This is the front bumper of a 75 kg cleaning robot; it tells the robot that it has touched something. x is from the centre line, y behind the nose plate's front edge, z above the floor.

- Nose plate: z 51 to 54, edge straight to x ±45. It stops the bumper after 4.5 of travel; allow for 500 N.
- Guide pins, M5, at x ±58, z 72, with 11 mm springs that need seats at y 2 (14 N together at rest).
- Optical switches at x ±36, z 62 to 70; beams at y 11, tripped after 1.5 of travel.
- Side arms: two 3.5 mm thread-forming screws each, x ±167 and ±177, z 88, plane y 30.
- Side covers ride on the arms, move with the bumper and carry on its surface from about y 28.6; the shell above stands still and starts at z 128.
- Two cameras, 26 x 12 x 3, one near each end, look inward across the nose.

Keep 30 above the floor, and within 40 ahead of the plate. 3,000 a year.

The bumper takes most of the knocks, so it is PC-ABS, injection moulded with a 3 mm wall. It runs from z 34 to 126.5, 1.5 below the shell, and ends about 1.2 short of the covers.

Each camera needs a clear view across the front, yet must not stand out. So two wedge-shaped pockets deepen outward, and the camera sits at the deep end. They are 36 mm high for its 26, and a 4 mm hole behind its rear edge lets its lead through. The end wall faces only 2° forward of straight across: flat on it, the camera would look into the pocket's own floor 30 mm away, and see past it only from about 14° forward. So it is glued on two ribs, each 2 mm thick, that rise from the wall at 33°, thick end to the rear. It then faces 35° forward, a view 40° wide is free, and its front corner still lies about 2 mm behind the skin.

Behind the skin stand bosses for the pins, with 6 mm holes for threaded inserts, and bosses for the arms' screws. Eight ribs, each 2 mm thick, stand 4.5 ahead of the nose plate and meet its 3 mm edge at the end of the stroke. But they reach only to x ±42, and a blow of 500 N beside them can fall almost wholly on the outermost: alone, it would take 500 / 6 = 83 MPa, while PC-ABS yields at about 55. So the two outer ribs on each side have a 2 mm web between them, at z 51.5 to 53.5: its 18 mm² and their 12 bring this down to 500 / 30 = 17 MPa. A blow that all eight ribs and both webs share presses them with 500 / 84 = 6 MPa. Two thin flags end 1.5 short of the beams, so the switches trip well before the ribs touch. The springs store almost nothing; the bumper signals, it does not brake.

The part in FreeCAD (millimetres):

```python
"""Bumper. x and z are as in the brief; y counts from the lip's front, 32 ahead of the nose plate's front edge."""

import math
import FreeCAD as App
import Part
from FreeCAD import Vector

X = Vector(1, 0, 0)
Y = Vector(0, 1, 0)
Z = Vector(0, 0, 1)
SIDES = (1, -1)  # left, right
FAR = 700  # reaches past the whole robot
WALL, SEAM, DRAFT = 3, 1.2, 1  # mouldings: wall, gap between two covers, degrees
COVE = 0.5
ROOT = 0.8
PILOT = 2.7
WIDEST_Y = 300
COLLAR_PLAN = (203.5, 35, 515, 3.7, 0.03, 2.85)
BUMPER_PLAN = (210, 8, 515, 2.65, -0.38, 2.85)
LIP_PLAN = (212.5, 0, 515, 2.6, -0.39, 2.85)
LIP_Z = (34, 53)
FACE_Z = 105
COLLAR_Z = 126.5
BUMPER_END_Y = 60
POCKET_X, POCKET_Z, POCKET_Y = (30, 149), (62, 98), (11, 47)
NOSE_Z = (51, 54)
NOSE_FRONT_Y, BUMP, STOP_X, FLAG_X, FLAG_Y = 32, 4.5, (6, 18, 30, 41), 36, 41.5  # the flags stand 1.5 short of the beams
PIN_AT = (58, 72)
PIN_BOSS_Y = 34
LAP_Y, LAP_SCREWS = 62, [(167, 88), (177, 88)]
POCKET_LEAD_X = 139
CAMERA_EDGE, CAMERA_TURN, CAMERA_RIBS = (148.7, 33), 35, (70, 90)  # where the camera's front edge meets the end wall; degrees forward; z of the ribs that carry it


def tan(degrees):
    return math.tan(math.radians(degrees))


def across(y):
    """The plane at y, with the robot's x and z; its normal looks forward."""
    return App.Placement(Vector(0, y, 0), App.Rotation(X, 90))


def both(points):
    """The points, and their twins on the right."""
    return [(side * p[0], *p[1:]) for side in SIDES for p in points]


def contour(rect, radius=0, grow=0):
    """A closed rectangle (u0, u1, v0, v1), grown outward."""
    u0, u1, v0, v1 = rect[0] - grow, rect[1] + grow, rect[2] - grow, rect[3] + grow
    if not radius:
        return Part.makePolygon([Vector(u0, v0, 0), Vector(u1, v0, 0), Vector(u1, v1, 0), Vector(u0, v1, 0), Vector(u0, v0, 0)])
    r = radius + grow
    corners = [(u0 + r, v0 + r, 180), (u1 - r, v0 + r, 270), (u1 - r, v1 - r, 0), (u0 + r, v1 - r, 90)]
    arcs = [Part.makeCircle(r, Vector(u, v, 0), Z, a, a + 90) for u, v, a in corners]
    edges = []
    for arc, following in zip(arcs, arcs[1:] + arcs[:1]):
        edges += [arc, Part.makeLine(arc.valueAt(arc.LastParameter), following.valueAt(following.FirstParameter))]
    return Part.Wire(edges)


def prism(plane, rect, depth, radius=0, draft=0, grow=0):
    """An outline extruded from a plane; it narrows by the draft."""
    end = plane * App.Placement(Vector(0, 0, depth), App.Rotation())
    near = contour(rect, radius, grow).transformed(plane.toMatrix())
    far = contour(rect, radius, grow - abs(depth) * tan(draft)).transformed(end.toMatrix())
    return Part.makeLoft([near, far], True, True)


def rod(start, way, d, draft=0):
    """A cylinder from start along way; it narrows by the draft."""
    if draft:
        return Part.makeCone(d / 2, d / 2 - way.Length * tan(draft), way.Length, Vector(*start), way)
    return Part.makeCylinder(d / 2, way.Length, Vector(*start), way)


def middle(edge):
    return edge.valueAt((edge.FirstParameter + edge.LastParameter) / 2)


def round_inside(piece, radius, keep, also=lambda edge: False):
    """Rounds the sharp inside corners of the piece, and the sharp outside corners that also picks."""
    piece, sides = piece.Solids[0], {}
    for face in piece.Faces:
        for edge in face.Edges:
            if keep(edge):
                normal = face.normalAt(*face.Surface.parameter(middle(edge)))
                sides.setdefault(edge.hashCode(), (edge, []))[1].append(normal)

    def sharp(a, b):
        return math.degrees(a.getAngle(b)) > 20

    def hollow(edge, a, b):
        return piece.isInside(middle(edge) + (a - b).normalize() * 0.1, 1e-6, False)

    return piece.makeFillet(radius, [edge for edge, normals in sides.values() if sharp(normals[0], normals[-1]) and (also(edge) or hollow(edge, normals[0], normals[-1]))])


def between(y0, y1):
    return Part.makeBox(2 * FAR, y1 - y0, FAR + 100, Vector(-FAR, y0, -100))


def plan_point(row, angle, inset=0):
    """A point of a row's outline: 0 is the left flank, -90 the nose, 90 the tail."""
    z, half, front, rear, nose, taper, tail = row

    def at(a):
        c, s = math.cos(math.radians(a)), math.sin(math.radians(a))
        n, reach, narrow = (nose, WIDEST_Y - front, taper) if s < 0 else (tail, rear - WIDEST_Y, 0)
        r = (abs(c) ** n + abs(s) ** n) ** (-1 / n)
        return Vector(half * r * c * (1 - narrow * (r * s) ** 2), WIDEST_Y + reach * r * s, 0)

    p = at(angle) - (at(angle + 0.01) - at(angle - 0.01)).normalize().cross(Z) * inset
    return Vector(p.x, p.y, z)


def section(row, inset=0, steps=24):
    halves = []
    for start in (-180, 0):
        angles = [start + 180 * k / steps for k in range(steps + 1)]
        ways = [(plan_point(row, a + 0.05, inset) - plan_point(row, a - 0.05, inset)) * (1800 / steps) for a in (start, start + 180)]
        curve = Part.BSplineCurve()
        curve.interpolate(
            Points=[plan_point(row, a, inset) for a in angles],
            Parameters=[float(k) for k in range(steps + 1)],
            InitialTangent=ways[0],
            FinalTangent=ways[1],
        )
        halves.append(curve.toShape())
    return Part.Wire(halves)


def hull(rows, inset=0):
    return Part.makeLoft([section(row, inset) for row in rows], True, True)


def bumper_form(inset):
    """Lip, face and hollow collar, from the nose to well behind the bumper's end."""
    def blend(f):
        return [a + (b - a) * f for a, b in zip(BUMPER_PLAN, COLLAR_PLAN)]

    collar = [(FACE_Z + rise * (COLLAR_Z - FACE_Z) - inset * (1 - rise) + bool(inset) * (rise == 1), *blend(f)) for f, rise in ((0, 0), (0.4, 0.13), (0.72, 0.38), (0.92, 0.7), (1, 1))]
    rows = [(LIP_Z[0] - bool(inset), *LIP_PLAN), (LIP_Z[1] - 2 - inset, *LIP_PLAN), (LIP_Z[1] + 1 - inset, *BUMPER_PLAN), *collar]
    return hull(rows, inset).common(between(-10, 260))


def pocket(side, inset):
    """A wedge that deepens outward; ribs at its deep end carry a camera that looks across the nose."""
    (x0, x1), (y0, y1) = POCKET_X, POCKET_Y
    turn = math.degrees(math.atan2(y1 - y0, x1 - x0))
    front = Part.makeBox(400, 200, FAR, Vector(-100, inset - 200, 0)).rotated(Vector(), Z, turn).translated(Vector(x0, y0, 0))
    wedge = prism(across(-5), (x0, x1, *POCKET_Z), -60, 6, 2, 1 + inset).common(front)
    return wedge if side > 0 else wedge.mirror(Vector(), X)


def left_mouth(edge):
    """Whether an edge lies on the left, ahead of the pocket's floor."""
    (x0, x1), (y0, y1) = POCKET_X, POCKET_Y
    p = middle(edge)
    return p.x > 0 and p.y < y0 + (p.x - x0) * (y1 - y0) / (x1 - x0) - 0.5


def nose_form(inset):
    return bumper_form(inset).cut([pocket(side, inset) for side in SIDES])


cavity = nose_form(WALL)
bumper = nose_form(0).cut(cavity).common(between(-10, BUMPER_END_Y - SEAM / 2))
bumper = round_inside(bumper, ROOT, lambda edge: POCKET_Z[0] - 2 * WALL < middle(edge).z < FACE_Z - WALL - 0.5 and 20 < abs(middle(edge).x) < 160, left_mouth)  # at the pockets
bumper = round_inside(bumper, WALL * COVE, lambda edge: edge.Length > 300)  # at the lip and the collar

inside = nose_form(WALL / 2)
for x, z in both(LAP_SCREWS):  # bosses, stops and flags
    bumper = bumper.fuse(rod((x, LAP_Y, z), Y * -20, 7.5, -DRAFT).common(inside))
for x, z in both([PIN_AT]):
    bumper = bumper.fuse(rod((x, PIN_BOSS_Y, z), Y * -28, 11, -DRAFT).common(inside))
for side in SIDES:  # a web joins the two outer stops, for blows beside them
    plane = across(NOSE_FRONT_Y - BUMP)
    stops = [prism(plane, (side * u - 1, side * u + 1, NOSE_Z[0] - 3, NOSE_Z[1] + 3), 30, 0, -0.6) for u in STOP_X]
    web = prism(plane, (*sorted(side * u for u in STOP_X[2:]), NOSE_Z[0] + 0.5, NOSE_Z[1] - 0.5), 30, 0, -0.6)
    bumper = bumper.fuse(web.fuse(stops).removeSplitter().common(inside))
for x in (-FLAG_X, FLAG_X):
    bumper = bumper.fuse(prism(across(FLAG_Y), (x - 0.8, x + 0.8, NOSE_Z[1] + 8, NOSE_Z[1] + 16), 30, 0, -0.6).common(inside))

# ribs in the pockets turn the cameras forward, past the pocket's floor
ahead = Vector(-1, -tan(CAMERA_TURN), 0).normalize()
seat = App.Placement(Vector(*CAMERA_EDGE, 0), App.Rotation(Z, ahead.cross(Z), ahead, "ZXY"))
for z in CAMERA_RIBS:
    rib = prism(seat, (z - 1, z + 1, -1, 18), -12, 0, -DRAFT).common(pocket(1, WALL / 2))
    bumper = bumper.fuse([rib, rib.mirror(Vector(), X)])

bumper = bumper.cut([rod((x, LAP_Y, z), Y * -20, PILOT + 0.1, 0.55).common(cavity) for x, z in both(LAP_SCREWS)])
bumper = bumper.cut([rod((x, PIN_BOSS_Y, z), Y * -10.5, 6) for x, z in both([PIN_AT])])
bumper = bumper.cut([rod(p, Y * 25, 4) for p in both([(POCKET_LEAD_X, 30, sum(POCKET_Z) / 2)])])

result = bumper
Part.show(result)
```
